Behind the drone's camera hangs a housing that lets it roll 45 degrees each way. Design its right half; the left one meets it at x 0.

Datum: where roll and pitch axes cross; x right, y aft, z up.
- Roll spindle on the y axis: journal 5.8 mm at y 22 to 23.6, tail 2.3 mm ending at y 32.6. The rolling yoke ends at y 21.5.
- Angle sensor, 11 x 2.2 mm, at y 23.7, with a flat 5 mm below the axis.
- Spring on the spindle, 5.2 mm across, between sensor and wheel; its leg rests in the left half.
- Gears, 2 mm thick, from y 29.3: wheel on the axis, 12.8 mm over its teeth; idler at z 10.8 on 2 mm stubs; pinion at z 18.
- Gearmotor at z 18: 6 x 19 mm, front face y 28.4; two upright flats, 5 mm apart, on the 4 mm next to that face.
- Two soft mounts at x 9.8, y 0.5 and 27, for a 5.2 mm hole in a 1.2 mm plate, top z 24.2.
- Room: x to 14.4.

The suspended mass is 24 g; the drive gives 10 mN m. 30,000 a year.

Splitting the housing on the plane through all three shaft axes turns every bearing and seat into a half bore. Gears and motor are then laid in from the side. The PC-ABS half is drawn sideways too; the upright holes for the soft mounts need a slide.

- A drum of 10.5 mm radius and 1.1 mm wall surrounds wheel, sensor and spring. A neck leads up past the idler to a pod for the motor.
- The bores have 0.1 mm play. At 10 mN m and 24 g, plain plastic bearings are enough.
- Ribs cradle the motor and stop its end. One more carries the idler's long stub and keeps the wheel from moving forward; another keys and retains the sensor.
- A wing, reaching to x 13.4, holds the two soft mounts. It is 1.4 mm thick at the seam, and its draft leaves 1.2 mm at the mounts. They are 26.5 mm apart along the axis, so the overhung camera does not tip the housing far.
- Two bosses take 1.4 mm screws from the left half. A 3 mm spigot round each, 0.7 mm long, brings the half bores into line.

CAD program (build123d, mm):

```python
"""Roll housing right."""

import math
from functools import cache
from build123d import *

WALL, DRAFT = 1.2, 0.7
FINE_PILOT, FINE_CLEAR, FINE_BORE = 1.1, 1.6, 3.0  # for the gimbal's 1.4 mm screws
COVE = WALL / 2
MODULE = 0.4
PINION = 12
IDLER = 14
ROLL_IDLER = 24
WHEEL = 30
FACE = 2
IDLER_Y, ROLL_IDLER_Z = (MODULE * (WHEEL + teeth) / 2 for teeth in (IDLER, ROLL_IDLER))
PITCH_MOTOR_Y, ROLL_MOTOR_Z = (MODULE * (WHEEL + 2 * teeth + PINION) / 2 for teeth in (IDLER, ROLL_IDLER))
ROLL_GEAR_Y = 29.3
MOTOR_NOSE = 0.9
MOTOR_D = 6
MOTOR_LENGTH = 19
MOTOR_FLATS = 4
AXLE_D, AXLE_SHORT, AXLE_LONG = 2, 0.9, 1.6  # an idler's stubs: the short one runs in a blind seat in the wall, the long one through a rib
DRUM_R, DRUM_Y, NECK_HALF, MOTOR_POD_R, WING_Z, WING_HALF, WING_Y = 10.5, (22.1, 32.7), 6.6, 4.2, (22.9, 24.3), 13.4, (-3.1, 32.7)
NECK_SCREWS, NECK_SEAT, SPIGOT = [(26, -7.6), (5.2, 20.5)], 1.8, 0.7
DAMPERS = [(s * 9.8, y) for s in (1, -1) for y in (0.5, 27)]
DAMPER_FOOT = 5.2
SENSOR_FLAT = 5
SENSOR_T = 2.2
ROLL_SENSOR_Y = 23.7
JOURNAL = 5.8
JOURNAL_PLAY = 0.1
FLOAT = 0.1
GIMBAL_WALL = 1.1
TAIL_D = 2.3
COIL_WIRE = 0.3
COIL_R = 2.45


def outline(points, inset=0.0, z=0.0):
    """A closed wire through corners (x, y) or (x, y, radius), moved in by inset."""
    ps = [Vector(p[0], p[1], z) for p in points]
    turn = math.copysign(1, sum(a.X * b.Y - a.Y * b.X for a, b in zip(ps, ps[1:] + ps[:1])))
    corners = []
    for k, p in enumerate(ps):
        a, b = (p - ps[k - 1]).normalized(), (ps[(k + 1) % len(ps)] - p).normalized()
        inward = Vector(-a.Y - b.Y, a.X + b.X) * (turn / (1 + a.dot(b)))
        tip = p + inward * inset
        if len(points[k]) < 3:
            corners.append([tip])
            continue
        convex = math.copysign(1, a.cross(b).Z) * turn
        radius, half = max(points[k][2] - convex * inset, 0.2), math.acos(a.dot(b)) / 2
        crest = tip + inward.normalized() * (convex * radius * (1 / math.cos(half) - 1))
        corners.append([tip - a * (radius * math.tan(half)), crest, tip + b * (radius * math.tan(half))])
    edges = []
    for here, there in zip(corners, corners[1:] + corners[:1]):
        edges += [Edge.make_three_point_arc(*here)] if len(here) == 3 else []
        edges.append(Edge.make_line(here[-1], there[0]))
    return Wire(edges)


def lean(height, draft=DRAFT):
    return abs(height) * math.tan(math.radians(draft))


def prism(points, z0, z1, inset=0.0, draft=DRAFT, plane=Plane.XY):
    """The outline, true at z0, extruded to z1 and narrowing by the draft."""
    if not draft:
        return Solid.extrude(plane * Face(outline(points, inset, z0)), plane.z_dir * (z1 - z0))
    return Solid.make_loft([plane * outline(points, inset, z0), plane * outline(points, inset + lean(z1 - z0, draft), z1)], ruled=True)


def along_x(points, x0=-60, x1=60, inset=0.0, draft=0):
    """An outline in y and z, extruded along x."""
    return prism(points, x0, x1, inset, draft, Plane.YZ)


def along_y(points, y0=-60, y1=60, inset=0.0, draft=0):
    """An outline in x and z, extruded along y."""
    return prism(points, -y0, -y1, inset, draft, Plane.XZ)


def span(x0, x1, y0, y1, radius=None):
    return [(x, y, radius) if radius else (x, y) for x, y in ((x0, y0), (x1, y0), (x1, y1), (x0, y1))]


def block(x0, x1, y0, y1, z0, z1):
    return prism(span(x0, x1, y0, y1), z0, z1, draft=0)


def rod(start, end, d, draft=0):
    """A round of diameter d at its start, narrowing by the draft."""
    way = Vector(end) - Vector(start)
    base = Plane(start, z_dir=way)
    return Solid.make_cone(d / 2, d / 2 - lean(way.length, draft), way.length, base) if draft else Solid.make_cylinder(d / 2, way.length, base)


def peg(at, z0, z1, d, draft=0):
    return rod((*at, z0), (*at, z1), d, draft)


def turned(profile):
    """A profile in radius and z, revolved about z."""
    return Solid.revolve(Plane.XZ * Face(outline(profile)), 360, Axis.Z)


def cut(*solids):
    add(list(solids), mode=Mode.SUBTRACT)


def keep(solid):
    add(solid, mode=Mode.INTERSECT)


def creases(solid, way):
    """The edges at which a solid's faces meet in a sharp outside (1) or inside (-1) corner."""
    normals = {}
    for face in solid.faces():
        for edge in face.edges():
            normals.setdefault(edge, []).append(face.normal_at(edge @ 0.5))
    return [edge for edge, pair in normals.items() if len(pair) == 2 and way * pair[0].cross(pair[1]).dot(edge % 0.5) > 0.5]


def coved(room, where):
    """A room with the corners rounded whose middles lie where it says, so that the walls round it meet in a radius."""
    return room.fillet(COVE, [edge for edge in creases(room, 1) if where(edge @ 0.5)])


def idler_seat(place):
    """The room that an idler's axle takes."""
    return place * peg((0, 0), -AXLE_SHORT - FLOAT, FACE + AXLE_LONG + 0.3, AXLE_D + JOURNAL_PLAY)


def make_gearmotor():
    """6 mm coreless motor with a three-stage planetary head that has two flats; the shaft leaves along z."""
    with BuildPart() as p:
        add(peg((0, 0), -MOTOR_LENGTH, 0, MOTOR_D))
        cut(peg((0, 0), -3, 1, 2.04), *(block(-4, 4, s * 2.5, s * 4, -MOTOR_FLATS, 1) for s in (1, -1)))
    return p.part


def motor_seat(place):
    """The room that a gearmotor takes in its cradles."""
    return place * (make_gearmotor() + peg((0, 0), -MOTOR_FLATS, 0, 3))


ROLL_MOTOR = Location(Plane((0, ROLL_GEAR_Y - MOTOR_NOSE, ROLL_MOTOR_Z), (0, 0, 1), (0, 1, 0)))
ROLL_AXLE = Location(Plane((0, ROLL_GEAR_Y + FACE, ROLL_IDLER_Z), (0, 0, 1), (0, -1, 0)))
MOTOR_END = ROLL_GEAR_Y - MOTOR_NOSE - MOTOR_LENGTH
WIRE_NOTCHES = MOTOR_END - 0.1, ROLL_SENSOR_Y + SENSOR_T + 0.9  # in the wing's seam, for the roll motor's and the angle sensor's leads


@cache
def drum_body(way, wall=0.0):
    """The roll housing to the right (1) or left (-1): drum, neck and the motor's pod; with a wall, the room in it."""
    start, top, low = -way * 0.2 * bool(wall), WING_Z[0] + GIMBAL_WALL, ROLL_MOTOR_Z - MOTOR_POD_R
    trough = along_y([(-MOTOR_POD_R, low, 4), (MOTOR_POD_R, low, 4), (MOTOR_POD_R, 30), (-MOTOR_POD_R, 30)], 0, 40, inset=wall)
    with BuildPart() as p:
        add(rod((0, 15, 0), (0, 40, 0), 2 * (DRUM_R - wall)))
        keep(along_x(span(*DRUM_Y, -12, 12), start, way * 12, inset=wall, draft=DRAFT))
        add(along_x(span(*DRUM_Y, 0, top), start, way * (NECK_HALF - wall), inset=wall, draft=DRAFT))
        add(along_x(span(MOTOR_END - 2.1, DRUM_Y[0] + 4, 10, top), start, way * 6, inset=wall, draft=DRAFT) & trough)
    return p.part


def drum_seats():
    return [rod((0, DRUM_Y[0] - 1, 0), (0, ROLL_SENSOR_Y, 0), JOURNAL + JOURNAL_PLAY), rod((0, DRUM_Y[1] - 2, 0), (0, DRUM_Y[1] + 1, 0), TAIL_D + JOURNAL_PLAY), motor_seat(ROLL_MOTOR),
            idler_seat(ROLL_AXLE), *(block(-2.6, 2.6, y - 0.7, y + 0.7, WING_Z[0] - 0.5, WING_Z[1] + 1) for y in WIRE_NOTCHES)]


way = 1

flats, behind, gear_face = ROLL_GEAR_Y - MOTOR_NOSE - MOTOR_FLATS, ROLL_SENSOR_Y + SENSOR_T + FLOAT, ROLL_GEAR_Y - 0.15
(y0, z0), (y1, z1) = NECK_SCREWS
ribs = [span(flats + 0.1, flats + 1.2, 13.5, 25), span(MOTOR_END + 2, MOTOR_END + 3, 13, 25), span(MOTOR_END - 2, MOTOR_END - 0.1, 13, ROLL_MOTOR_Z - 1.5)]  # cradles and end stop of the motor
ribs += [span(gear_face - 1.45, gear_face, 3.4, ROLL_IDLER_Z + 2.2)]  # carries the idler's axle, and keeps the wheel from moving forward
ribs += [[(behind - 1, -11), (behind + 1, -11), (behind + 1, -3.4), (behind, -3.4), (behind, -SENSOR_FLAT - 0.05), (behind - 1, -SENSOR_FLAT - 0.05)]]  # keys and retains the angle sensor
with BuildPart(mode=Mode.PRIVATE) as inside:
    add([along_x(plan, 0, way * 11, draft=-0.55) for plan in ribs] + [rod((0, y0, z0), (way * 11, y0, z0), 4.8 if way < 0 else 3.3, -DRAFT)])
    if way < 0:
        add(along_x(span(gear_face - 1.1, gear_face, -11, -COIL_R - COIL_WIRE / 2), -3.2, -11, draft=-0.55))  # takes the spring's leg
    keep(drum_body(way, GIMBAL_WALL / 2))
    keep(block(0, way * 20, 0, 50, -20, 30))
with BuildPart() as p:
    add(along_x(span(*WING_Y, *WING_Z), 0, way * (WING_HALF + 1), draft=0.55) & prism(span(-WING_HALF, WING_HALF, WING_Y[0] - 0.1, WING_Y[1] + 0.1, 3.2), 20, 26, draft=0))
    add([drum_body(way), along_x([(y1 - 2.5, z1 - 2.5, 2.4), (MOTOR_END - 1.5, z1 - 2.5), (MOTOR_END - 1.5, z1 + 3), (y1 - 2.5, z1 + 3)], 0, way * 4.6, draft=DRAFT)])
    cut(coved(drum_body(way, GIMBAL_WALL), lambda at: way * at.X > 0))
    add(inside.solids())
    cut(*drum_seats(), Pos(0, DRUM_Y[0] + 6.4) * Rot(-90, 0, 0) * turned(span(DRUM_R - 0.15, DRUM_R + 1, 0, 0.6)) & block(-12, 12, 0, 40, -12, 4))
    cut(*(peg((way * x, y), WING_Z[0] - 1, WING_Z[1] + 1, DAMPER_FOOT) for x, y in DAMPERS[:2]))
    for y, z in NECK_SCREWS:  # a spigot round each screw brings the halves into line
        if way < 0:
            cut(rod((-NECK_SEAT, y, z), (-11, y, z), FINE_BORE - 0.1, -DRAFT), rod((1, y, z), (-3, y, z), FINE_CLEAR), rod((0, y, z), (-SPIGOT - 0.05, y, z), 3.04, 3))
        else:
            add(rod((0, y, z), (-SPIGOT, y, z), 3, 3))
            cut(rod((-1, y, z), (4.9, y, z), FINE_PILOT))

result = p.part
```
